Each of the two rotary axes of a cutting machine's wrist needs a part that holds a servo motor and a strain-wave reducer on one axis and fixes both to the wrist's 130 mm square frame or, on the other axis, to a flat plate with the same threads and a 100 mm hole for the motor. The motor has a 50 mm pilot, 3 mm high, and four M5 screws on a 70 mm circle; the reducer, on the opposite face, has a 67 mm spigot, 4 mm high, and ten M5 screws on a 96 mm circle; the frame has M8 threads on a 112 mm square and 15 mm walls. The motor's clamp screw sits 10 mm behind the reducer's face and 10 mm off the axis and must be reached with a key from the side; peak torque is 200 N m, dust is about, and 60 are made a year.

Motor and reducer must share an axis, so both seats are bored in one set-up. The part is milled from 6061-T6, light because the wrist carries it, and anodised.

The plate is 130 square, flush with the frame, and 20 thick. A 67 recess, 4.5 deep, takes the reducer's spigot; a 50 bore through the rest takes the motor's pilot and leaves room for the clamp hub. The motor's M5 threads are blind and end below the recess, while the reducer's go right through.

Four 9 holes take the M8 screws. Two 6 dowels stand 115 apart, in the middle of the frame's walls. If they took the whole 200 N m, each would see 1.7 kN, or 62 MPa.

A 6.75 hole from one edge leads the key to the clamp screw. Its mouth is threaded M8, so a set screw keeps dust out.

CAD program (build123d, mm):

```python
"""Wrist adapter. Centres the reducer on one face and the servo on the other; both rotary axes use the same part."""

import math
from build123d import *

UP = (0, 0, 1)
FAR = (0, 1, 0)
ADD, CUT = Mode.ADD, Mode.SUBTRACT
HERE = [Location()]
PITCH = {3: 0.5, 4: 0.7, 5: 0.8, 6: 1, 8: 1.25, 10: 1.5, 12: 1.75, 16: 2, 20: 2.5}
CLEAR = {3: 3.4, 4: 4.5, 5: 5.5, 6: 6.6, 8: 9, 10: 11, 12: 13.5, 16: 17.5, 20: 22}
LEAD_IN = 0.5


def pair(size, middle=0):
    return [middle - size, middle + size]


def grid(xs, ys, zs, way=UP):
    """Places on a grid, their z pointing along way. For a screw: the seat of its head."""
    xs, ys, zs = (v if isinstance(v, list) else [v] for v in (xs, ys, zs))
    return [Plane((x, y, z), z_dir=way).location for x in xs for y in ys for z in zs]


def circle(d, count, z=0, flip=False):
    """Seats on a bolt circle about z, the first half a step from x."""
    return [Rot(0, 0, 360 * (k + 0.5) / count) * Pos(d / 2, 0, z) * Rot(180 * flip, 0, 0) for k in range(count)]


def nest(outer, *inner):
    """Every inner place within every outer one."""
    return [a * b for a in outer for b in nest(*inner)] if inner else list(outer)


def under(seats, grip):
    return [seat * Pos(0, 0, -grip) for seat in seats]


SERVO_60 = dict(size=60, flange=8, pilot=(50, 3), circle=70, screw=5, shaft=(14, 30), key=(5, 2), socket=15)
PLATE_T = 20
WRIST = 130
WRIST_WALL = 15
WRIST_HOLES = 112
WAVE = dict(d=107, flange=12, body=86, length=52, spigot=67, circle=96, out=56, out_circle=42)  # size 25 strain-wave unit
SPIGOT_DEPTH = 4.5
ADAPTER_R = 4
SERVO_THREAD = 10
KEY_WAY = grid(-10, WRIST / 2, -10, FAR)
ADAPTER_SCREWS = grid(pair(WRIST_HOLES / 2), pair(WRIST_HOLES / 2), 0)
ADAPTER_DOWELS = grid(pair((WRIST - WRIST_WALL) / 2), 0, 0)
WAVE_SCREWS = circle(WAVE["circle"], 10, WAVE["flange"])


def rod(d, z0, z1, at=HERE, mode=ADD):
    with Locations(*nest(at, [Pos(0, 0, (z0 + z1) / 2)])):
        Cylinder(d / 2, abs(z1 - z0), mode=mode)


def turned(profile, at=HERE, mode=ADD):
    """A body of revolution from (radius, z) points, at each place."""
    with BuildPart(mode=Mode.PRIVATE) as body:
        with BuildSketch(Plane.XZ):
            Polygon(*profile, align=None)
        revolve(axis=Axis.Z)
    with Locations(*at):
        add(body.part, mode=mode)


def slab(plane, outline, t, radius=0, mode=ADD):
    """An outline on a plane, t thick along its normal, its corners rounded."""
    with BuildSketch(plane, mode=Mode.PRIVATE) as sketch:
        Polygon(*outline, align=None)
        if radius:
            fillet(sketch.vertices(), radius)
    extrude(sketch.sketch, amount=t, dir=plane.z_dir, mode=mode)


def rectangle(x, y):
    (x0, x1), (y0, y1) = (s if isinstance(s, (tuple, list)) else pair(s / 2) for s in (x, y))
    return [(x0, y0), (x1, y0), (x1, y1), (x0, y1)]


def holes(seats, d, depth):
    rod(d, -depth, 0, seats, CUT)


def blind_taps(seats, d, depth):
    """Thread to depth; the core drill goes three pitches further and ends in its point."""
    core, drilled = (d - PITCH[d]) / 2, depth + 3 * PITCH[d]
    turned([(0, 0), (d / 2, 0), (d / 2, -depth), (core, -depth), (core, -drilled), (0, -drilled - 0.6 * core)], seats, CUT)


def seat_bore(d, z0, z1, at=HERE):
    """A locating bore from z0 to its mouth at z1, with a lead-in."""
    lead = math.copysign(LEAD_IN, z1 - z0)
    turned([(0, z0), (d / 2, z0), (d / 2, z1 - lead), (d / 2 + LEAD_IN, z1), (0, z1)], at, CUT)


with BuildPart() as adapter:
    slab(Plane.XY, rectangle(WRIST, WRIST), -PLATE_T, radius=ADAPTER_R)
    seat_bore(SERVO_60["pilot"][0], 0, -PLATE_T)
    seat_bore(WAVE["spigot"], -SPIGOT_DEPTH, 0)
    holes(under(WAVE_SCREWS, WAVE["flange"]), 5, PLATE_T)
    holes(ADAPTER_SCREWS, CLEAR[8], PLATE_T)
    holes(ADAPTER_DOWELS, 6, PLATE_T)
    holes(KEY_WAY, 8 - PITCH[8], WRIST / 2)
    holes(KEY_WAY, 8, SERVO_THREAD)  # a set screw closes it
    blind_taps(circle(SERVO_60["circle"], 4, -PLATE_T, flip=True), 5, SERVO_THREAD)

result = adapter.part
```
